- Lower half of a robot vacuum's removable cartridge: dust in front, 0.29 kg of water behind. 50,000 a year.
- Datum: robot centre; y forward, z from the floor (mm).
- Upper half: joined watertight at z = 44.
- Bay: floor at z = 12; front wall at y = −53.5, sides at x = ±87.3; behind y = −89.3 the room widens to the body's radius of 156.
- Suction port: 72 x 11, z = 18.5 to 29.5, in the front. A rubber flap hangs inside from z = 31, 14.5 long, and opens 60 degrees; dirt must not fall back on it.
- Filter: enters from the front, 157.2 x 18, middle at z = 46.
- Release button: above a spring at (0, −145.6), 23.5 long; travels 2.5.
- Two drip valves: 4 mm holes at (±30, −120).
- Magnet: 6 across and 3 thick, on edge on the dust chamber's floor at (−72, −59.3), its axis along x. It tells a reed sensor, which lies along x just ahead of the bay, that the cartridge is in.
- Mop holder: four hooks, 6 wide, near (±91, −97) and (±56, −118); springs at (±40, −106).
- Tail roller: 10 x 12 on a 2 mm pin at y = −136, z = 6.5; the robot crosses 8 mm sills.

A cartridge full of water gets dropped in the sink, so the half is moulded in polycarbonate, which is tough and welds well with ultrasound. Walls are 2, dividers 1.8.

Everything that must stay dry has its own well within the water: the latch and the four mop hooks. A ridge 0.8 wide and 0.4 high runs unbroken round the water and each well, and melts into the upper half.

Behind the port, a 45 degree ramp rises from y = −70 to a crest at y = −84, z = 28. The dirt flies over it and stays there, away from the flap. The ramp is hollow underneath, so it has no thick section to sink.

A peg, 3.8 across, guides the latch's spring, and two ribs stop the button after its 2.5. Two cheeks below carry the tail roller's pin. They are shaped as ramps for sills, and a small rib on each holds the mop holder. The cheeks' holes are 2.05, so that the 2 mm pin lies loose in them: pressed into 1.96, it would stretch them by 2%, which is about 35 MPa where polycarbonate bears some 14 for years, and they would crack in time. The tail roller's designer is asked for a plain pin 16 long, in place of the knurled one of 18. It lies 1 deep at each end, and a hot tool closes the holes' mouths over it. The lower front edge is chamfered by 2 to lead the cartridge into its bay. Slides form the port and the pin's holes.

The model, in CadQuery:

```python
"""Tank base."""

import math
import cadquery as cq

WALL = 2.0
DRAFT = 0.5
BODY_EDGE = 7.0
ROLLER_W = 12.0
PORT_X = 36.0
PORT_Z = (18.5, 29.5)
FILTER_X = 76.0
FILTER_Z = (37.0, 55.0)
FILTER_PLAY = 0.15
FILTER_ARM_X = FILTER_X + 2.6
FILTER_EAR_X = FILTER_X + 5.5
CHUTE_X, CHUTE_Y, CHUTE_TOP = 40.5, (-70.0, -84.0), 28.0  # a ramp behind the flap's swing throws the dirt over its crest, and keeps it off the flap
TANK_R = 155.8
TANK_UNDER = 12.0
SEAM = 44.0
TANK_X, TANK_FRONT, WING_Y, DIVIDER_Y = 87.0, -54.0, -90.0, -105.0
RECESS_X, RECESS_Z, RECESS_BEVEL = 16.5, (37.0, 59.0), 1.6  # window of the release button
DIVIDER, RIDGE_W, RIDGE_H, LEAD_IN = 1.8, 0.8, 0.4, 2.0  # inner walls; the ridge that melts in the weld; chamfers at the bay's mouth
LATCH_X, LATCH_Y, LATCH_Z, LATCH_TRAVEL, LATCH_SPRING_Y = 18.4, (-151.9, -141.1), (37.5, 60.5), 2.5, -145.6
DRIPS = [(-30, -120), (30, -120)]
DRIP_D = 4.0
HOLDER_TOP = 5.0
MOP_WELLS = [(TANK_X + 4.2, WING_Y - WALL), (56.0, -113.0)]
MOP_HOOK_W = 6.0
TAIL_AT = (-136.0, 6.5)
TAIL_CHEEK_X = 9.0
DETENT_Y = -130.9
MAGNET_D = 6.0
MAGNET_T = 3.0
MAGNET_AT = (-72.0, -59.3)


def lean(height, draft=DRAFT):
    """What a drafted face loses over that height."""
    return height * math.tan(math.radians(draft))


def block(x0, x1, y0, y1, start, end, draft=DRAFT):
    """A rectangle extruded from z = start to z = end, narrowing by the draft on its way; a negative draft widens it."""
    if draft < 0:
        more = lean(abs(end - start), -draft)
        return block(x0 - more, x1 + more, y0 - more, y1 + more, end, start, -draft)
    plane = cq.Workplane("XY", origin=((x0 + x1) / 2, (y0 + y1) / 2, start))
    return plane.rect(x1 - x0, y1 - y0).extrude(end - start, taper=draft)


def across(half_width, *points):
    """An outline in (y, z), extruded across x to both sides of the centre line."""
    return cq.Workplane("YZ", origin=(-half_width, 0, 0)).polyline(points).close().extrude(2 * half_width)


def tank_round(inset):
    """The body of revolution that the cartridge's rear wall follows; it is widest at the weld."""
    r, under = TANK_R - inset, TANK_UNDER + (inset and WALL)
    cone = cq.Solid.makeCone(r - lean(SEAM - under), r, SEAM - under, cq.Vector(0, 0, under))
    return cq.Workplane(obj=cone).edges("<Z").fillet(BODY_EDGE - inset)


def tank_plan(end):
    """The bay's width in front, with rounded corners, and the wings behind it."""
    back = -170
    outline = cq.Sketch().rect(2 * TANK_X, TANK_FRONT - back).vertices().fillet(3).reset()
    middle = (
        cq.Workplane("XY", origin=(0, (TANK_FRONT + back) / 2, SEAM))
        .placeSketch(outline)
        .extrude(end - SEAM, taper=DRAFT)
    )
    return middle.union(block(-170, 170, back, WING_Y, SEAM, end))


def latch_well(grown, end, draft=DRAFT):
    x = LATCH_X + 0.4 + grown
    return block(-x, x, -170, LATCH_Y[1] + 0.4 + grown, SEAM, end, draft)


def mop_wells(grown, end, draft=DRAFT):
    outer, inner = [
        block(x - 4.2 - grown, x + 4.2 + grown, y - 11.4 - grown, y + grown, SEAM, end, draft) for x, y in MOP_WELLS
    ]
    return outer.union(inner).mirror("YZ", union=True)


def dust_room(grown, end, draft=DRAFT):
    x = TANK_X - WALL + grown
    return block(-x, x, DIVIDER_Y - grown, TANK_FRONT - WALL + grown, SEAM, end, draft)


def water_room(grown, end, draft=DRAFT):
    """Its rear wall is left to tank_round."""
    return (
        block(-170, 170, -165, WING_Y - WALL + grown, SEAM, end, draft)
        .cut(block(grown - TANK_X, TANK_X - grown, DIVIDER_Y - DIVIDER + grown, 0, SEAM, end, -draft))
        .cut(latch_well(DIVIDER - grown, end, -draft))
        .cut(mop_wells(DIVIDER - grown, end, -draft))
    )


def weld_line(draft=35):
    """Unbroken round the water and round each dry well in it; round the dust chamber, but for the filter's opening."""
    near, far, top = (DIVIDER - RIDGE_W) / 2, (DIVIDER + RIDGE_W) / 2, SEAM + RIDGE_H

    def wet(grown, draft):
        r = TANK_R - WALL + grown
        cone = cq.Solid.makeCone(r, r - lean(RIDGE_H, draft), RIDGE_H, cq.Vector(0, 0, SEAM))
        return water_room(grown, top, draft).intersect(cq.Workplane(obj=cone))

    dry = (
        dust_room(far, top, draft)
        .cut(dust_room(near, top, -draft))
        .cut(block(-FILTER_EAR_X, FILTER_EAR_X, TANK_FRONT - 5, 0, SEAM, top, -draft))
    )
    return [wet(far, draft).cut(wet(near, -draft)), dry]


def tank_half(end):
    """Walls and floor from the weld to z = end: dust chamber in front, water behind, and dry wells for latch and mop hooks."""
    floor = end + math.copysign(WALL, SEAM - end)
    inside = tank_round(WALL)
    return (
        tank_plan(end)
        .intersect(tank_round(0))
        .cut(dust_room(0, floor))
        .cut(mop_wells(0, floor))
        .cut(water_room(0, floor).intersect(inside))
        .cut(latch_well(0, floor).intersect(inside))
    )


def notch(half_width, end, corner=0.0, over=2.0):
    """Across y: an opening that runs from above the weld to z = end."""
    narrow, wide, past = half_width - lean(SEAM - end), half_width + lean(over), SEAM + over
    outline = cq.Sketch().polygon([(-narrow, end), (narrow, end), (wide, past), (-wide, past), (-narrow, end)])
    return outline.vertices("<Y").fillet(corner).reset() if corner else outline


def release_window(end):
    """The half of the release button's window that runs to z = end, with its bevelled rim."""
    foot, rim = RECESS_BEVEL - TANK_R, 4
    wide = RECESS_X + rim / math.cos(math.radians(DRAFT))
    bevel = (
        cq.Workplane("XZ", origin=(0, foot - rim, 0))
        .placeSketch(notch(wide, end - rim, 1 + rim, 2 + rim))
        .extrude(-rim, taper=45)
    )
    window = cq.Workplane("XZ", origin=(0, -151.5, 0)).placeSketch(notch(RECESS_X, end, 1)).extrude(-151.5 - foot)
    return bevel.union(window)


def chute():
    """Its ramp and two cheeks, and the hollow under the ramp."""
    (foot, crest), floor = CHUTE_Y, TANK_UNDER + WALL
    body = block(-CHUTE_X - DIVIDER, CHUTE_X + DIVIDER, crest - WALL, TANK_FRONT - 1, floor, CHUTE_TOP)
    way = block(-CHUTE_X, CHUTE_X, crest - 5, 0, CHUTE_TOP, floor).intersect(
        across(60, (0, floor), (foot, floor), (crest, CHUTE_TOP), (0, CHUTE_TOP))
    )
    under = across(
        60, (foot - 0.8, TANK_UNDER), (crest + 1.2, CHUTE_TOP - 4), (crest, CHUTE_TOP - 4), (crest - 0.2, TANK_UNDER)
    )
    return body.cut(way), block(0.2 - CHUTE_X, CHUTE_X - 0.2, crest - 5, 0, TANK_UNDER, CHUTE_TOP).intersect(under)


def tail_cheeks():
    """They carry the tail roller and ramp it over a sill; the mop holder clicks behind a rib on each."""
    (y, z), x = TAIL_AT, TAIL_CHEEK_X
    side = (
        across(12, (y + 28, TANK_UNDER), (y + 3, z - 3.3), (y - 3.8, z - 3.3), (y - 7, TANK_UNDER))
        .edges("|X").edges(cq.selectors.NearestToPointSelector((0, y + 3, z - 3.3))).fillet(6)
        .edges("|X").edges(cq.selectors.NearestToPointSelector((0, y - 3.8, z - 3.3))).fillet(2.5)
    )
    cheek = block(ROLLER_W / 2 + 0.25, x, y - 10, y + 30, TANK_UNDER, 0).intersect(side)
    rib = (
        cq.Workplane("XY", origin=(0, 0, TANK_UNDER))
        .polyline([(x - 0.5, DETENT_Y - 1.2), (x + 0.9, DETENT_Y), (x + 0.9, DETENT_Y + 0.5), (x - 0.5, DETENT_Y + 3)])
        .close()
        .extrude(HOLDER_TOP - TANK_UNDER, taper=DRAFT)
    )
    return cheek.union(rib).mirror("YZ", union=True)


floor, (u, v), (ramp, hollow) = TANK_UNDER + WALL, MAGNET_AT, chute()
front = TANK_FRONT - lean(SEAM - TANK_UNDER)

base = tank_half(TANK_UNDER)
for ridge in weld_line():  # the energy director: it is drawn as moulded, and melts into the top
    base = base.union(ridge)

# guides the latch's spring
base = base.union(cq.Workplane("XY", origin=(0, LATCH_SPRING_Y, floor)).circle(3.8 / 2).extrude(28 - floor, taper=DRAFT))

# the latch's lower stop
stop = block(11.2, 12.8, LATCH_Y[1] - 4, LATCH_Y[1] + 1, floor, LATCH_Z[0] - LATCH_TRAVEL)
base = base.union(stop.mirror("YZ", union=True))

# holds the magnet parallel to the reed
holder = block(u - 3, u + 3, v - 4.5, TANK_FRONT - 1, floor, floor + 3, 0).cut(
    block(u - MAGNET_T / 2 - 0.05, u + MAGNET_T / 2 + 0.05, v - MAGNET_D / 2 - 0.1, 0, floor, floor + 3, 0)
)
base = base.union(holder)

base = base.union(ramp).union(tail_cheeks()).cut(hollow)

# the 2 mm pin lies loose, and the holes' mouths are closed over its ends
base = base.cut(cq.Workplane("YZ", origin=(-12, 0, 0)).moveTo(*TAIL_AT).circle(2.05 / 2).extrude(24))

# leads it into the bay
base = base.cut(
    across(TANK_X, (front - LEAD_IN, TANK_UNDER), (front + 1, TANK_UNDER), (front + 1, TANK_UNDER + LEAD_IN + 1))
)

base = base.cut(cq.Workplane("XY", origin=(0, 0, TANK_UNDER)).pushPoints(DRIPS).circle(DRIP_D / 2).extrude(WALL))
for x, y in MOP_WELLS:
    hook_window = block(x - MOP_HOOK_W / 2 - 0.3, x + MOP_HOOK_W / 2 + 0.3, y - 6.9, y - 0.5, TANK_UNDER, floor, 0)
    base = base.cut(hook_window.mirror("YZ", union=True))

base = base.cut(release_window(RECESS_Z[0]))

port = (
    cq.Workplane("XZ", origin=(0, TANK_FRONT + 1, sum(PORT_Z) / 2))
    .rect(2 * PORT_X, PORT_Z[1] - PORT_Z[0])
    .extrude(4.5)
    .edges("|Y")
    .fillet(3)
)
filter_opening = (
    cq.Workplane("XZ", origin=(0, TANK_FRONT + 1, 0))
    .placeSketch(notch(FILTER_ARM_X + FILTER_PLAY, FILTER_Z[0] - FILTER_PLAY))
    .extrude(4.5)
)
base = base.cut(port).cut(filter_opening)

result = base
```
